Eight rail wheels carry a loaded pallet shuttle along a warehouse aisle, 2.27 kN each, and also have to guide it between the rails; 2,400 a year. This is the wheel's body, under a moulded polyurethane tread of 94 mm outside diameter and 40 mm width. Take the tread's inner edge as zero, outward positive. The rail's side lies 2 mm outward of zero when the shuttle is centred, and there is 15 mm of free depth beside the rail. The axle is 25 mm, with an 8 × 7 key, and offers a 31 mm collar ending at −3. A 52 mm bearing ends at −5, and the plate round it at −7. A cap 76 mm across and 5 thick must finish flush with the outer face at +40.

Guiding means a flange that rubs on steel rail, so I turn the core from C45 bar in one piece with it. The flange is 110 across, which reaches 8 mm below the tread, and 5 thick, with a tapered flank that leads it back to the rail.

Its inner face lies at −5, where it would touch the bearing. A recess 56 across and 2 deep clears the 52 mm bearing and puts the hub's face at −3, on the axle's collar.

The tread sits on an 80 mm rim and so is 7 mm thick. Two grooves, 6 wide and 1.5 deep, and a knurl hold it sideways and against turning; an 85 mm lip closes the outer edge. The cap lies in a 77 mm recess, 5 deep. That leaves a bore 38 mm long with a broached keyway, ample for the 25 mm key.

The part in FreeCAD (millimetres):

```python
"""Aisle wheel core. The knurl on its 80 mm rim is not drawn."""

import FreeCAD as App
import Part
from FreeCAD import Vector

LEAD_IN = 0.5
LARGE_KEY = (8, 3.3)
WHEEL_D, WHEEL_WIDTH = 94, 40
CORE_D, CORE_FACE_D, CORE_LIP = 80, 85, 3
CORE_GROOVES, CORE_GROOVE = (11, 26), (6, 1.5)
STAR_THICK = 5
STAR_RECESS_D = 77
FLANGE_D = 110
FLANGE_THICK = 5
FLANGE_TAPER = 1.4
FLANGE_RECESS = (56, 2)
AXLE_D = 25


def turned(profile):
    """Revolves the points (radius, z) about Z."""
    points = [Vector(radius, 0, z) for radius, z in profile]
    face = Part.Face(Part.makePolygon(points + points[:1]))
    return face.revolve(Vector(0, 0, 0), Vector(0, 0, 1), 360)


def keyway(d, z0, z1):
    width, hub_depth = LARGE_KEY
    return Part.makeBox(d / 2 + hub_depth, width, z1 - z0, Vector(0, -width / 2, z0))


STAR_Z = WHEEL_WIDTH - STAR_THICK
CORE_GROOVE_SPANS = [(z - CORE_GROOVE[0] / 2, z + CORE_GROOVE[0] / 2) for z in CORE_GROOVES]
CORE_ROOT_D = CORE_D - 2 * CORE_GROOVE[1]
CORE_LIP_RIM = [(CORE_D / 2, WHEEL_WIDTH - CORE_LIP), (CORE_FACE_D / 2, WHEEL_WIDTH - CORE_LIP), (CORE_FACE_D / 2, WHEEL_WIDTH)]
CORE_RIM = [(CORE_D / 2, 0), *[p for z0, z1 in CORE_GROOVE_SPANS for p in ((CORE_D / 2, z0), (CORE_ROOT_D / 2, z0), (CORE_ROOT_D / 2, z1), (CORE_D / 2, z1))], *CORE_LIP_RIM]
CORE_FACE = [(STAR_RECESS_D / 2, WHEEL_WIDTH), (STAR_RECESS_D / 2, STAR_Z), (AXLE_D / 2, STAR_Z)]
FLANGE_RIM = [(FLANGE_D / 2 - 1, -FLANGE_THICK), (FLANGE_D / 2, 1 - FLANGE_THICK), (FLANGE_D / 2, -FLANGE_TAPER), (WHEEL_D / 2, 0)]
AISLE_HUB_Z = FLANGE_RECESS[1] - FLANGE_THICK

r, recess = AXLE_D / 2, FLANGE_RECESS[0] / 2
core = turned([(r + LEAD_IN, AISLE_HUB_Z), (recess, AISLE_HUB_Z), (recess, -FLANGE_THICK), *FLANGE_RIM, *CORE_RIM, *CORE_FACE, (r, AISLE_HUB_Z + LEAD_IN)])
core = core.cut(keyway(AXLE_D, AISLE_HUB_Z, STAR_Z))

result = core.removeSplitter()
Part.show(result)
```
